A folding box has a base and, side by side above it, two stacks of two trays, joined at front and rear by swinging links. This link ties the base and one stack together, so that one pull moves both its trays.

From the base pivot as datum, with the box shut, the middle tray's pivot is 55 mm towards the box's centre and 56 mm up, and the top tray's is 110 mm and 112 mm. The link swings 89° outward.

Each pivot is a 3 x 18 countersunk wood screw, head 6 mm across at 90°, plain for its first 7 mm. A 0.5 mm washer lies between link and wall. At least 9.5 mm of screw must enter the wall, and no head may stand proud.

A screw may load the link with 70 N. Other links run parallel, their near edges 31 mm from this one's centre line. The table is 30 mm below the base pivot, and a handle post stands 27 mm beyond the top one. Front and rear links must match within 0.3 mm between holes. Yearly need: 80,000.

All three pivots lie on one line, so a straight bar will do. The holes are √(55² + 56²) = 78.5 mm apart, and the equal spacing makes the top tray travel twice as far as the middle one.

I use planed pine strip, 15 x 8 mm, with the grain along it. The 8 mm thickness leaves 9.7 mm of screw for the wall. With 70 N on the middle hole and the ends held, bending is 70 x 157/4 = 2,750 N mm, or about 9 MPa beside the countersink, low for pine.

The holes are 3.2 mm, so the link turns freely, and the 6.6 mm countersinks take the heads below the surface. Splitting at the end holes is the likelier failure, so the wood runs 10 mm past their centres. The ends are rounded to that same radius, flatter than a half circle.

Ends and holes are cut in one router set-up, which keeps the spacing alike from link to link. Tumbling then smooths the 0.5 mm bevels.

The model, in FreeCAD:

```python
"""Long link, lying along x on its wall side, with the origin at the middle tray's pivot; either end may go to the base."""

from math import hypot, sqrt
import FreeCAD as App
import Part
from FreeCAD import Vector

TIER = 56  # height of the base and of each tray
EASE = 0.5  # bevel round both faces
RUN = 55  # from one pivot to the next, measured level with the box shut
LINK_W, LINK_T = 15, 8
LINK_END = 10  # radius about the end pivot
PITCH = hypot(RUN, TIER)
CLEAR_D = 3.2
SINK_D = 6.6
holes = 3

end_pivot = (holes - 1) * PITCH / 2
tip = end_pivot + LINK_END
y = LINK_W / 2
x = end_pivot + sqrt(LINK_END**2 - y**2)

outline = Part.Wire([
    Part.LineSegment(Vector(-x, -y, 0), Vector(x, -y, 0)).toShape(),
    Part.Arc(Vector(x, -y, 0), Vector(tip, 0, 0), Vector(x, y, 0)).toShape(),
    Part.LineSegment(Vector(x, y, 0), Vector(-x, y, 0)).toShape(),
    Part.Arc(Vector(-x, y, 0), Vector(-tip, 0, 0), Vector(-x, -y, 0)).toShape(),
])
link = Part.Face(outline).extrude(Vector(0, 0, LINK_T))
link = link.makeChamfer(EASE, [e for e in link.Edges if e.BoundBox.ZLength < LINK_T / 2])

sink_depth = (SINK_D - CLEAR_D) / 2  # 90 degree countersink
for i in range(holes):
    px = i * PITCH - end_pivot
    link = link.cut(Part.makeCylinder(CLEAR_D / 2, LINK_T + 2, Vector(px, 0, -1)))
    link = link.cut(Part.makeCone(CLEAR_D / 2, SINK_D / 2, sink_depth, Vector(px, 0, LINK_T - sink_depth)))

result = link
Part.show(result)
```
